A compressor's delivery valve is a thin steel flap, and it needs a backing piece that limits how far it opens. Measurements start at the line of the flap's two screws.

- The flap is 0.25 mm thick and 14 mm wide, and its round tip ends at 31 mm. It covers a 10 mm port centred at 24 mm.
- The backing piece is clamped on top of it by the same two M3 screws, 6.4 mm apart. They are 5 mm long under the head and must keep 3 mm in the plate below.
- The air must have at least 60 mm2 to escape round the port, but the lift there must not exceed 2.5 mm.
- The flap must not bend over a sharp edge.
- It strikes up to 1,750 times a minute in hot, moist air.
- 40,000 a year.

Stainless steel 304 strip, 1.5 mm thick, resists the moisture. It is stiff beside the 0.25 mm flap, and leaves the screws 5 - 1.5 - 0.25 = 3.25 mm of thread in the plate. One die pierces, cuts and bends it, and tumbling removes the burrs.

The strip lies flat from 4.5 mm behind the screws to 7 mm in front of them, and clamps the flap there. It then rises at 7 degrees. Over the port's centre that allows 17 x tan 7° = 2.1 mm of lift, so the air has pi x 10 x 2.1 = 66 mm2 round the port's edge.

The bend has a 4 mm inside radius, so the side that faces the flap curves at 5.5 mm and has no edge. The stop is as wide as the flap and reaches almost to its tip, so the flap lands on it along its length.

The model, in OpenSCAD:

```openscad
// Reed stop.

$fn = 96;

STRAP_R = 4;
REED_W = 14;
REED_L = 24;
STOP_T = 1.5;
STOP_ANGLE = 7;
REED_ROOT = 7;
REED_HEEL = 4.5;
REED_HOLE = 3.2;
REED_SCREWS = [-3.2, 3.2];  // two screws side by side keep a reed and its stop over the port

eps = 0.01;
ARC_STEPS = 8;

function polar(r, angle, center = [0, 0]) = center + r * [cos(angle), sin(angle)];

function arc(r, from, to, center) =
    [for (i = [0:ARC_STEPS]) polar(r, from + (to - from) * i / ARC_STEPS, center)];

// The bend's centre and its two radii
BEND = [REED_ROOT - (STRAP_R + STOP_T / 2) * tan(STOP_ANGLE / 2), STOP_T + STRAP_R];
INNER_R = STRAP_R;
OUTER_R = STRAP_R + STOP_T;
TIP = polar(REED_L, STOP_ANGLE, [REED_ROOT, STOP_T / 2]);

// Side profile in (y, z), extruded across the reed's width
module stop() {
    rotate([90, 0, 90])
        linear_extrude(height = REED_W, center = true)
            polygon(concat(
                [[-REED_HEEL, 0]],
                arc(OUTER_R, -90, STOP_ANGLE - 90, BEND),
                [
                    polar(STOP_T / 2, STOP_ANGLE - 90, TIP),
                    polar(STOP_T / 2, STOP_ANGLE + 90, TIP)
                ],
                arc(INNER_R, STOP_ANGLE - 90, -90, BEND),
                [[-REED_HEEL, STOP_T]]
            ));
}

module screw_holes() {
    for (x = REED_SCREWS)
        translate([x, 0, -eps])
            cylinder(d = REED_HOLE, h = STOP_T + 2 * eps);
}

difference() {
    stop();
    screw_holes();
}
```
